Design the moving gate of a small bracelet clasp, opened by a fingernail. Datum: pin axis; x toward the hook, y toward the mouth.

- Pin 1.4 mm; slot 2.9 mm wide, from x −1.20 to 1.40. Above y −0.70 the slot has no front wall and opens into the loop. The clasp is about 3.3 mm across here in y, and 3.8 mm along the pin.
- Closed stop: a ledge facing −y at y 1.91, x 3.04 to 3.49. From its near end the hook's face slants 45° out to (2.65, 2.30).
- Opening turns the gate 37°, tongue into the loop. The open stop is a radial wall 35° below −x, solid beyond 1.47 mm radius, in a lane 1.3 mm wide that runs forward to x 1.95.
- Spring: coil 2.35 mm outside, 2.06 mm long, round the pin, inserted from the rear. One leg pushes the gate toward +y at (0.98, 1.19); the other reaches back to the body.
- The clasp's edge on the nail's side is near y −2.5.

A nail may pull 20 N against the open stop. Wet, on skin, silver-coloured; 10,000 a year.

One rigid piece with a tongue on one side of the pin and a lever on the other turns a nail's pull into an opening mouth. It is lost-wax cast in phosphor bronze and silver plated.

The hub is a fork 2.8 mm wide, lapped to run in the 2.9 mm slot. Between its 0.3 mm sides a 2.2 mm pocket holds the spring; it opens to the rear for both the spring and the casting slide. The pocket's roof takes the leg. Both sides are drilled 1.45 mm in line.

Tongue and lever are 1.1 mm thick, clear of the 1.3 mm lane. Only the flat nose touches the hook; the slanted faces stay 0.15 mm apart, so the tongue can't wedge. The lever stands about 1.3 mm out for the nail.

The heel is a flat radial face to 1.8 mm radius. It meets the stop over about 0.33 by 1.1 mm: 20 × 3.5 / 1.63 = 43 N, or about 118 MPa. The thin fork is the weak spot under that pull, and needs testing.

The model, in CadQuery:

```python
"""Gate, drawn shut. The origin is the centre of the clasp's loop, with the pin axis at PIVOT; PEAR is the clasp's outside."""

import math
import cadquery as cq

PEAR = [(-6.4, 0.9, 0.8, 0, 2.5), (-6.2, 1.35, 1.45, 0, 2.5), (-5.9, 1.45, 1.95, 0, 2.5), (-5.4, 1.5, 2.6, 0, 2.6),
        (-4.6, 1.95, 3.55, 0, 3.2), (-3.8, 2.7, 3.8, 0, 3.2), (-3.0, 3.6, 3.85, 0, 3.2), (-2.2, 4.4, 3.8, 0.03, 3.2),
        (-1.4, 4.95, 3.6, 0.1, 2.9), (-0.6, 5.25, 3.25, 0.2, 2.6), (0.2, 5.3, 2.9, 0.27, 2.5), (1.0, 4.9, 2.5, 0.28, 2.5),
        (1.7, 4.05, 1.95, 0.25, 2.5), (2.2, 2.95, 1.4, 0.2, 2.5), (2.5, 1.75, 0.85, 0.1, 2.5), (2.64, 0.5, 0.25, 0, 2.5)]
HOOK_TIP = cq.Vector(-0.6, 2.4)
HOOK_SLANT = -45
LEDGE_FROM = 0.55
LEDGE_SLANT = -60
STOP_ANGLE = 215
PIVOT = cq.Vector(-3.25, 0.1)
PIN_D = 1.4
PIN_HOLE = 1.45
SPRING_WIRE = 0.35
SPRING_R = 1.0
SPRING_PLAY = SPRING_R - (SPRING_WIRE + PIN_D) / 2
TONGUE_BACK, TONGUE_ROOT = [(-2.2, 2.1), (-1.4, 2.3)], (-1.6, 1.35)
TIP_PLAY, NOSE_L, NOSE_H = 0.15, 0.5, 0.35  # the slanted faces stay apart, so only the nose meets the hook
LEVER, LEVER_ROOT = [(-1.6, -2.4), (-1.42, -3.35), (-1.65, -3.75), (-2.1, -3.55)], cq.Vector(-3.1, -1.9)
GATE_T, GATE_R, ROOT_R, GATE_OPEN = 1.1, 0.15, 0.3, 37
HEEL_R = 1.8  # the lever's heel lands on the open stop
HUB_T, HUB_R = 2.8, 1.15  # a fork that straddles the spring and bears on the pin at both sides
HUB_EDGE = [(-2.95, -3), (-2.25, -3), (-1.95, 0), (-2.25, 3)]  # round its lever's side and its front
POCKET_H, POCKET_W, POCKET_FRONT, ROOF_END = 2.2, 2.55, -1.9, -3.65  # room for the spring


def polar(r, angle):
    a = math.radians(angle)
    return cq.Vector(r * math.cos(a), r * math.sin(a))


COIL = PIVOT + polar(SPRING_PLAY, -45)
LEDGE = HOOK_TIP + polar(LEDGE_FROM, HOOK_SLANT)


def pear():
    rays = [polar(1, 15 * i) for i in range(24)]
    sections = []
    for x, width, thickness, taper, full in PEAR:
        unit = [ray * (0.5 / (abs(ray.x) ** full + abs(ray.y) ** full) ** (1 / full)) for ray in rays]
        outline = [cq.Vector(x, p.x * width, p.y * thickness * (1 - 2 * taper * p.x)) for p in unit]
        edge = cq.Edge.makeSpline(outline, periodic=True, parameters=[float(i) for i in range(len(rays) + 1)])
        sections.append(cq.Wire.assembleEdges([edge]))
    return cq.Workplane(obj=cq.Solid.makeLoft(sections))


def gate_pocket():
    """The spring's room, open to the rear."""
    roof, floor = COIL.y + POCKET_W / 2, COIL.y - POCKET_W / 2
    return (
        cq.Workplane("XY")
        .polyline([(-15, floor), (POCKET_FRONT, floor), (POCKET_FRONT, roof), (ROOF_END, roof), (ROOF_END, 2), (-15, 2)])
        .close()
        .extrude(POCKET_H / 2, both=True)
    )


def corner_arc(before, corner, after, radius):
    """Start and end of the arc that rounds a corner."""
    corner = cq.Vector(corner)
    u = (cq.Vector(before) - corner).normalized()
    v = (cq.Vector(after) - corner).normalized()
    run = radius / math.tan(u.getAngle(v) / 2)
    return corner + u * run, corner + v * run


def gate_casting():
    """Tongue and lever on a forked hub, whose flanks are flush with the pear."""
    rear = PIVOT - cq.Vector(HUB_R, 0)
    heel = PIVOT + polar(HEEL_R, STOP_ANGLE + GATE_OPEN)
    tip, step = HOOK_TIP + polar(TIP_PLAY, HOOK_SLANT - 90), LEDGE - cq.Vector(TIP_PLAY * 2 ** 0.5, 0)
    nose = [step + cq.Vector(NOSE_L, 0), step + cq.Vector(NOSE_L, 0) + polar(NOSE_H, LEDGE_SLANT)]
    tongue_arc = corner_arc(nose[1], TONGUE_ROOT, LEVER[0], ROOT_R)
    lever_arc = corner_arc(LEVER[-1], LEVER_ROOT, heel, HEEL_R)
    arms = (
        cq.Workplane("XY")
        .moveTo(*TONGUE_BACK[0])
        .threePointArc(TONGUE_BACK[1], tip)
        .lineTo(step.x, step.y)
        .lineTo(nose[0].x, nose[0].y)
        .lineTo(nose[1].x, nose[1].y)
        .lineTo(tongue_arc[0].x, tongue_arc[0].y)
        .tangentArcPoint(tongue_arc[1], relative=False)
        .lineTo(*LEVER[0])
        .spline(LEVER[1:], tangents=[(0, -1), (LEVER_ROOT - cq.Vector(LEVER[-1])).normalized()], includeCurrent=True)
        .lineTo(lever_arc[0].x, lever_arc[0].y)
        .tangentArcPoint(lever_arc[1], relative=False)
        .lineTo(heel.x, heel.y)
        .lineTo(PIVOT.x, PIVOT.y)
        .close()
        .extrude(GATE_T / 2, both=True)
    )
    stops = [(a + b) * 0.5 for a, b in ((tip, step), (step, nose[0]), nose, (heel, PIVOT))]

    def is_free(edge):
        c = edge.Center()
        return all(math.hypot(c.x - stop.x, c.y - stop.y) > 1e-3 for stop in stops)

    arms = arms.faces("|Z").edges().filter(is_free).fillet(GATE_R)

    hub_front = PIVOT + (cq.Vector(HUB_EDGE[0]) - PIVOT).normalized() * HUB_R
    hub = cq.Workplane("XY").moveTo(rear.x, rear.y).threePointArc(PIVOT + polar(HUB_R, 225), hub_front)
    for point in HUB_EDGE:
        hub = hub.lineTo(*point)
    hub = hub.lineTo(rear.x, 3).close().extrude(HUB_T / 2, both=True)
    return hub.intersect(pear()).union(arms).cut(gate_pocket())


casting = gate_casting()
pin_hole = cq.Workplane("XY").moveTo(PIVOT.x, PIVOT.y).circle(PIN_HOLE / 2).extrude(HUB_T, both=True)

result = casting.cut(pin_hole)
```
